The battery bay of a model aircraft's moulded fuselage needs a lid that one hand can remove. Heights are from the skids, lengths from the nose datum.

- Covers the opening from 96 to 320 mm. The sill rises from 92 mm high at 96 to 112 mm at 200, then runs level. The bay inside is 100 mm wide.
- Continues the roof: 115 mm high at 96, 140 at 230, 143 at 300.
- Front: the nose piece ends at 96. Its hollow is open to the rear, with a roof 92 mm high that falls 1 mm in 10 mm forward.
- Rear: overlaps the next lid's ledge, 112 mm high, to 357. The overlap is 76 mm wide narrowing to 60.
- Takes a lock with a plate 16 x 50 x 1.6 mm centred at 294, its top 143.4 mm high and so 0.4 mm above the roof there, over a body 8.6 x 34.4 mm centred at 291. The body reaches 15 mm below the plate's top. Below it a hook catches under the keeper, a strip 16 mm long and 4 mm thick that crosses the bay, centred at 315 with its top 112 mm high.
- Air at 120 km/h; as light as possible.
- 3,000 a year.

A lid that only tips and lifts needs no hinge, so the front edge gets a tongue and the rear edge the lock. The tongue is 60 mm wide and 6 mm thick and reaches 11 mm under the nose's roof, which presses lightly on its tip.

I mould the hatch in foam, parted along the sill. A lip hangs 6 mm below the sill and stands 1 mm inside each bay wall, so the lid can shift sideways by no more than that.

To save mass, two rooms are cored from below under a 7 mm roof, with a 6 mm rib between them. Round the lock the ceiling drops to 127 mm. That leaves about 16 mm of foam, enough to hold the lock's body over its full 15 mm depth. The recess for the lock's plate has 0.4 mm of play in length and width. The rear overlap keeps the next lid shut without a second lock.

The model, in FreeCAD:

```python
"""Front hatch."""

import math
import FreeCAD as App
import Part
from FreeCAD import Vector

GAP = 0.4  # play of the lock's plate in its recess
SEAM = 68  # the fuselage's halves meet at this height
NOSE_END, POD_END = 96, 574
NOSE_ROWS = [(5, 39, 76, 60, 50, 30, 45, 1), (14, 47.5, 89, 62, 39, 36, 33, 2), (32, 53, 97, 64, 28, 40, 20, 3), (60, 59, 106, 66, 23, 43, 9, 3), (NOSE_END, 63, 115, SEAM, 21, 45, 4, 3)]
POD_ROWS = [NOSE_ROWS[-1], (160, 68, 129, SEAM, 20, 47, 1, 3), (230, 70.5, 140, SEAM, 20, 47, 0, 3), (300, 71, 143, SEAM, 21, 46, 2, 3), (370, 68, 139, SEAM, 25, 42, 7, 3),
            (440, 58, 128, SEAM, 33, 34, 16, 3), (510, 40, 110, SEAM, 44, 23, 31, 1.5), (POD_END, 18.5, 86.5, SEAM, 58, 9, 50.5, 0.3)]
POD_FULLNESS = 3
BAY_HALF = 50
SILL = 112
SILL_LINE = [(NOSE_END, 92), (200, SILL)]
FRONT_HATCH_PLAN = [(90, 80), (90, 318), (38, 320), (30, 357)]
LIP = 6
HATCH_WALL, HATCH_ROOM_HALF, HATCH_ROOMS = 7, 43, [(120, 186), (192, 260)]  # a rib stands between the rooms
HATCH_CEILING = 127  # round the lock
LOCK_Y = 294
LOCK_Z = 143.4
LOCK_PLATE = (16, 50, 1.6)
LOCK_STEM = (-8, 12)
HANDLE_T = 4
LOCK_SPRING = (3.6, 0.35, 10.2, 13.5)
LOCK_SLOT = (HANDLE_T + 0.4, LOCK_STEM[1] - LOCK_STEM[0] + LOCK_SPRING[2])
LOCK_SLOT_Y = LOCK_STEM[1] - LOCK_SLOT[1] / 2
KEEPER_Y = 315


def block(x0, x1, y0, y1, z0, z1):
    return Part.makeBox(abs(x1 - x0), abs(y1 - y0), abs(z1 - z0), Vector(min(x0, x1), min(y0, y1), min(z0, z1)))


def prism(points, direction):
    """An outline, extruded."""
    return Part.Face(Part.makePolygon([*points, points[0]])).extrude(direction)


def both_sides(half):
    """A plan that is given by its left half."""
    return [*half, *[(-x, y) for x, y in reversed(half)]]


def corners(width, length, x=0, y=0):
    return [(x + a * width / 2, y + b * length / 2) for a, b in ((1, -1), (1, 1), (-1, 1), (-1, -1))]


def upright_edges(body):
    return [e for e in body.Edges if e.BoundBox.ZLength > 1]


def upright(plan, z0, z1, radius=0):
    body = prism([Vector(x, y, z0) for x, y in plan], Vector(0, 0, z1 - z0))
    return body.makeFillet(radius, upright_edges(body)) if radius else body


def across(outline, half):
    """A side view (y, z) carried across the middle plane."""
    return prism([Vector(-half, y, z) for y, z in outline], Vector(2 * half, 0, 0))


def crown(y, half, base, top, fullness):
    """The top of a section, from the left to the right: 2 is an ellipse, more is squarer. It leans in from the base."""
    turns = [math.radians(a) for a in (0, 4, 14, 28, 45, 62, 76, 86)]
    left = [(half * math.cos(t) ** (2 / fullness) - 0.02 * (top - base) * math.sin(t) ** (2 / fullness) * math.cos(t), base + (top - base) * math.sin(t) ** (2 / fullness)) for t in turns]
    points = [Vector(x, y, z) for x, z in [*left, (0, top), *[(-x, z) for x, z in reversed(left)]]]
    curve = Part.BSplineCurve()
    curve.interpolate(Points=points, Parameters=[float(i) for i in range(len(points))])
    return curve.toShape()


def dome(y, half, base, top, fullness):
    return Part.Wire([crown(y, half, base, top, fullness), Part.makeLine(Vector(-half, y, base), Vector(half, y, base))])


def loft(sections):
    """A smooth solid through the sections."""
    return Part.makeLoft(sections, True, False, False, 8)


def pod_top_skin():
    return loft([dome(y, half, SEAM, top, POD_FULLNESS) for y, half, top, *_ in POD_ROWS])


def above_sill():
    return across([(NOSE_END - 16, SILL_LINE[0][1]), *SILL_LINE, (POD_END, SILL), (POD_END, 200), (NOSE_END - 16, 200)], 100)


def hatch_plan(half):
    plan = upright(both_sides(half), SEAM, SEAM + 120)
    return plan.makeFillet(6, [e for e in upright_edges(plan) if abs(e.CenterOfMass.x) < 40])


def hatch_rooms():
    """Over the battery, and round the lock"""
    inside = loft([dome(y, half - HATCH_WALL / 2, SEAM, top - HATCH_WALL, POD_FULLNESS) for y, half, top, *_ in POD_ROWS])
    rooms = [block(-HATCH_ROOM_HALF, HATCH_ROOM_HALF, front, back, 80, 160).common(inside) for front, back in HATCH_ROOMS]
    return [*rooms, block(-HATCH_ROOM_HALF, HATCH_ROOM_HALF, HATCH_ROOMS[-1][1] - 1, KEEPER_Y - 10, 80, HATCH_CEILING), upright(corners(40, 80, 0, LOCK_Y + 5), 80, HATCH_CEILING, radius=6)]


(front, low), (knee, high) = SILL_LINE
hatch = pod_top_skin().common(above_sill().common(hatch_plan(FRONT_HATCH_PLAN)))
lip = across([(front + 14, low + 4), (knee, high + 1), (280, high + 1), (280, high - LIP), (knee, high - LIP), (front + 14, low - LIP + 2.7)], BAY_HALF - 1)
hatch = hatch.fuse(lip).removeSplitter()
# tongue under the nose
tongue = across([(front - 11, low), (front + 1, low), (front + 1, low + 3), (front + 16, low + 5), (front + 16, low - LIP), (front - 11, low - LIP)], 30)
hatch = hatch.fuse(tongue).removeSplitter()
for room in hatch_rooms():
    hatch = hatch.cut(room)
hatch = hatch.cut(upright(corners(LOCK_PLATE[0] + GAP, LOCK_PLATE[1] + GAP, 0, LOCK_Y), LOCK_Z - LOCK_PLATE[2], 160, radius=3))
hatch = hatch.cut(upright(corners(LOCK_SLOT[0] + 4.4, LOCK_SLOT[1] + 4.4, 0, LOCK_Y + LOCK_SLOT_Y), 100, 160))

result = hatch.removeSplitter()
Part.show(result)
```
